One side of a robot's tilting wrist is held by a reducer; this part is the pivot on the other side. It mounts on the fork's cheek, from outside. The cheek is 12 mm thick there, with a 91 mm bore and six M6 threads on a 104 mm circle. With the cheek's outer face as datum, the wrist's housing begins 14 mm inward and holds a floating ball bearing, 70 × 90 × 10 mm, right behind that. Motor leads of 7.5 and 6 mm, with plugs 16 mm across, run through the pivot and swing 120 degrees each way. The bearing load reaches 5.3 kN in an emergency stop. The space is dry and closed. Yearly need: 300.

Cable room shapes this part more than strength does. It is a hollow stepped ring turned from 6061-T6 bar, with spigot and journal cut in one chucking so that they run true to each other.

A flange 115 mm across and 6 mm thick takes the six screws. The 90.9 mm spigot centres the part in the cheek's bore with 0.1 mm of play, so the side load passes through the clamped flange by friction. At a friction of 0.15 that takes 5.3 kN / (6 × 0.15) = 5.9 kN from each screw, which a fully tightened M6 of class 8.8 gives. Should the flange slip, the spigot catches it before the screws' shanks touch their 6.6 mm holes. A 75 mm shoulder then sets the inner ring 14 mm in, and the journal of 70.02 mm grips it lightly over its full 10 mm.

The bore is 58 mm through the journal, which leaves a 6 mm wall, and opens to 72 mm at the outer end where the leads turn in. The load acts only 5 mm beyond the shoulder: 5.3 kN × 5 mm = 27 N m, under 2 MPa of bending in the journal. Shear is the larger: 5.3 kN over 1210 mm² is 4.4 MPa on average and about 9 MPa at its peak, still far below the 240 MPa at which 6061-T6 yields.

The part in FreeCAD (millimetres):

```python
"""Trunnion."""

import math
import FreeCAD as App
import Part
from FreeCAD import Vector


def polar(radius, angle):
    return radius * math.cos(math.radians(angle)), radius * math.sin(math.radians(angle))


def ring_of(circle, count):
    """Evenly spaced spots on a bolt circle, straddling the axes."""
    return [polar(circle / 2, 180 / count + 360 * k / count) for k in range(count)]


CLEAR = {3: 3.4, 4: 4.5, 5: 5.5, 6: 6.6, 8: 9, 10: 11, 12: 13.5}
LEAD_IN = 0.5
PLAY = 0.1
GRIP = 0.02
BEND_BEARING = (70, 90, 10)
TRUNNION_Y = -83
TILT_HALF = 69
TRUNNION_JOURNAL = -TRUNNION_Y - TILT_HALF
TRUNNION_TURNED = (
    [(115, -6, 0), (BEND_BEARING[1] + 1 - PLAY, 0, TRUNNION_JOURNAL - 2), (75, TRUNNION_JOURNAL - 2, TRUNNION_JOURNAL), (BEND_BEARING[0] + GRIP, TRUNNION_JOURNAL, TRUNNION_JOURNAL + BEND_BEARING[2])],
    [(72, -6, 6), (58, 6, TRUNNION_JOURNAL + BEND_BEARING[2])],
)
TRUNNION_HOLES = ring_of(104, 6)


def spin(points):
    """Revolves (radius, height) points about the Z axis."""
    corners = [Vector(r, 0, z) for r, z in points]
    profile = Part.Face(Part.makePolygon(corners + corners[:1]))
    return profile.revolve(Vector(0, 0, 0), Vector(0, 0, 1), 360)


def drill(shape, spots, d, low, high):
    """Cuts through holes along Z, from 0.5 under low to 0.5 over high."""
    cutters = [Part.makeCylinder(d / 2, high - low + 1, Vector(x, y, low - 0.5)) for x, y in spots]
    return shape.cut(cutters)


def stepped(steps, inside=False):
    """The (radius, z) line of turned steps, their outer corners chamfered."""
    way, points = (-1 if inside else 1), []
    for k, (d, low, high) in enumerate(steps):
        edge = min(LEAD_IN, (high - low) / 4)
        open_low = k == 0 or way * (d - steps[k - 1][0]) > 0
        open_high = k == len(steps) - 1 or way * (d - steps[k + 1][0]) > 0
        points += [(d / 2 - way * edge, low), (d / 2, low + edge)] if open_low else [(d / 2, low)]
        points += [(d / 2, high - edge), (d / 2 - way * edge, high)] if open_high else [(d / 2, high)]
    return points


def turn(sizes):
    return spin(stepped(sizes[0]) + stepped(sizes[1], True)[::-1])


trunnion = turn(TRUNNION_TURNED)
trunnion = drill(trunnion, TRUNNION_HOLES, CLEAR[6], -6, 0)

result = trunnion
Part.show(result)
```
